A pipe crawler raises its camera on links driven by a worm gearbox. The wheel's shaft comes out on both sides of the box, and one of these parts supports and seals it at each side. Distances run outward from the box's centre plane.

1. Shaft: 13.95 mm across, swinging through 63 degrees at 5 degrees a second.
2. Worm wheel: its hub's face is at 10 mm, and this part must keep the wheel central.
3. Box wall: from 15.5 to 25 mm, with a 22 mm bore. The outer face ends 21 mm below the shaft's axis.
4. Link: its inner face is at 38 mm, and it must not rub on the box.
5. Load: up to 650 N across the shaft at each side.
6. Grease stays in, and sewage stays out at 10 m depth.

We need 240 a year.

The shaft turns slowly and through a small angle, so a plain bearing does the work of a ball bearing in less room. I turn the whole part from phosphor bronze and let the shaft run directly in its 14 mm bore. Over 27.8 mm of length less a 2.1 mm groove, 650 N gives about 1.8 MPa.

A spigot of 22.03 mm presses into the wall and runs on to 10.1 mm, which leaves the wheel's hub 0.1 mm of end play. The outer end stops at 37.9 mm, 0.1 mm from the link, so the part also spaces the link off the box.

A 34 mm shoulder seats on the box's face. Beyond it the body tapers to 21 mm at the link.

Water has two ways in, so there are two O-ring grooves for 1.5 mm cord: one in the bore round the shaft, one on the spigot inside the wall. The finished part is nickel-plated outside, but not in the bore.

CAD program (build123d, mm):

```python
"""Lift cone."""

from functools import cache
from build123d import *

PRESS = 0.03
EDGE = 0.3
END_FLOAT = 0.1
GROOVE = {1.5: (2.1, 1.15), 2: (2.7, 1.55)}  # O-ring cord: groove width and depth, 23% squeeze
LIFT_SIDE = 25
WORM_HUB_W = 20
CONE_D = 34
CONE_TIP = 21
CONE_SPIGOT = 22
LIFT_SHAFT_D = 14
LINK = (38, 43)


def outline(points, radii=None):
    """A polygon; radii rounds the corners that it lists by number."""
    with BuildSketch() as sketch:
        area = sum(a[0] * b[1] - b[0] * a[1] for a, b in zip(points, [*points[1:], points[0]]))
        Polygon(*(points if area > 0 else points[::-1]), align=None)
        for k, r in (radii or {}).items():
            fillet(sketch.vertices().sort_by_distance((*points[k], 0))[0], r)
    return sketch.sketch


def section(outside, inside=None, edge=EDGE):
    """Half section of a round piece. outside and inside are rows (d, from, to) or (d, from, to, d at the end); outer corners are chamfered."""
    side = lambda rows: [p for d, a, b, *end in rows for p in (Vector(d / 2, a), Vector((end[0] if end else d) / 2, b))]
    loop = side(outside) + side(inside or [(0, outside[0][1], outside[-1][2])])[::-1]
    loop = [p for p, q in zip(loop, loop[1:] + loop[:1]) if (p - q).length > 1e-6]
    points = []
    for a, p, b in zip(loop[-1:] + loop, loop, loop[1:] + loop[:1]):
        come, go = (p - a).normalized(), (b - p).normalized()
        if edge and p.X > 0 and come.cross(go).Z > 0.99 and min((p - a).length, (b - p).length) > 3 * edge:
            points += [p - come * edge, p + go * edge]
        elif abs(come.cross(go).Z) > 1e-6:
            points.append(p)
    return Plane.XZ * outline([(p.X, p.Y) for p in points])


def ring(inner, outer, start, end):
    return section([(outer, start, end)], [(inner, start, end)], edge=0)


CONE_GROOVE, SPIGOT_GROOVE = LIFT_SIDE + 5, LIFT_SIDE - 4


@cache
def make_lift_cone():
    start, end, (width, depth) = WORM_HUB_W / 2 + END_FLOAT, LINK[0] - END_FLOAT, GROOVE[1.5]
    with BuildPart() as cone:
        revolve(section([(CONE_SPIGOT + PRESS, start, LIFT_SIDE), (CONE_D, LIFT_SIDE, LIFT_SIDE + 2), (CONE_D, LIFT_SIDE + 2, end, CONE_TIP)], [(LIFT_SHAFT_D, start, end)]), Axis.Z)
        revolve(ring(LIFT_SHAFT_D - 1, LIFT_SHAFT_D + 2 * depth, CONE_GROOVE, CONE_GROOVE + width), Axis.Z, mode=Mode.SUBTRACT)
        revolve(ring(CONE_SPIGOT - 2 * depth, CONE_SPIGOT + 1, SPIGOT_GROOVE, SPIGOT_GROOVE + width), Axis.Z, mode=Mode.SUBTRACT)
    return cone.part


result = make_lift_cone()
```
